- Swivel pin of the front caster on a 4 kg cleaning robot.
- Heights are in mm above the ground, on the swivel axis.
- Below: the plastic caster shell has a blind bore of 3.96 diameter from 28.6 to 35.3. The pin must stay fast in it.
- Above: the chassis has a plain bore, about 4.1 to 4.3 wide, from 35.4 to 46. The pin turns in it freely and for life.
- The shell's top face carries the robot's weight. The pin guides the caster, and keeps it on when the robot is picked up.
- It goes in from above, after the shell is in place.
- Worst load: 37 N sideways at the caster's axle, 13 above the ground, when the wheels push it against a sill.
- Dust and damp; 200,000 a year.

The sideways push bends the pin where it enters the chassis, 22.4 mm above the caster's axle: 37 × 22.4 = 830 N mm. At 4 mm diameter that makes 32 × 830 / (π × 4³) = 132 MPa, which mild steel carries well.

Since the pin goes in from above and must hold the caster on, it needs a head at the top. A 7 mm head, 1.4 mm thick, can't pass the bore. Its underside stands at 46.2 mm, 0.2 mm above the chassis, so it never clamps the swivel.

That shape, a shank with a head, is what cold heading makes in one blow, with hardly any waste. C10C flows well in the die, and zinc keeps off rust.

A smooth lower part, 4 mm thick like the rest, would be only 0.04 mm thicker than the shell's bore. That is no sure grip: the moulded bore varies by about ±0.03 mm and the headed shank by ±0.02 mm, which together can use up all of it, and the plastic slackens with the years. So the pin has a straight knurl, rolled on after heading, from 29 mm, within the taper at the tip, to 35 mm, and 4.03 to 4.06 mm over its zinc-plated crests. That is at least 0.04 mm thicker than the widest shell bore, 3.99 mm, and still passes the chassis's bore, whose narrow end of 4.1 mm can come out at 4.07 mm; its grooves, open at the tip, also let nearly all the air out of the blind bore. The upper part stays smooth and turns freely in the chassis. A small taper at the tip leads it into the bore.

The model, in build123d:

```python
"""Caster stem."""

from build123d import *

STEM_Z = (28.6, 35.3, 46)
KNURL_D, KNURL_TOP, GROOVES = 4.045, 35, 30  # 4.03 to 4.06 over the zinc-plated crests


def outline(*corners):
    """A polygon through (x, y) or (x, y, corner radius)."""
    with BuildSketch() as sketch:
        Polygon(*[c[:2] for c in corners], align=None)
        for x, y, r in (c for c in corners if len(c) > 2):
            fillet(sketch.vertices().sort_by_distance((x, y, 0))[0], r)
    return sketch.sketch


def spun(*corners, at=(0, 0), mode=Mode.ADD):
    """Revolves the outline (r, z) about the upright through at."""
    revolve(Pos(*at) * (Plane.XZ * outline(*corners)), Axis((*at, 0), (0, 0, 1)), mode=mode)


STEM_PROFILE = [(0, STEM_Z[0]), (1.7, STEM_Z[0]), (KNURL_D / 2, STEM_Z[0] + 0.5), (KNURL_D / 2, KNURL_TOP), (2, KNURL_TOP), (2, STEM_Z[2] + 0.2), (3.5, STEM_Z[2] + 0.2), (3.5, STEM_Z[2] + 1.6), (0, STEM_Z[2] + 1.6)]

with BuildPart() as stem:
    spun(*STEM_PROFILE)
    with BuildSketch(Plane.XY.offset(STEM_Z[0])):
        with PolarLocations(KNURL_D / 2, GROOVES, 180 / GROOVES):
            Rectangle(0.14, 0.14, rotation=45)  # grooves of the knurl, 0.1 deep and open at the tip
    extrude(amount=KNURL_TOP - STEM_Z[0], mode=Mode.SUBTRACT)

result = stem.part
```
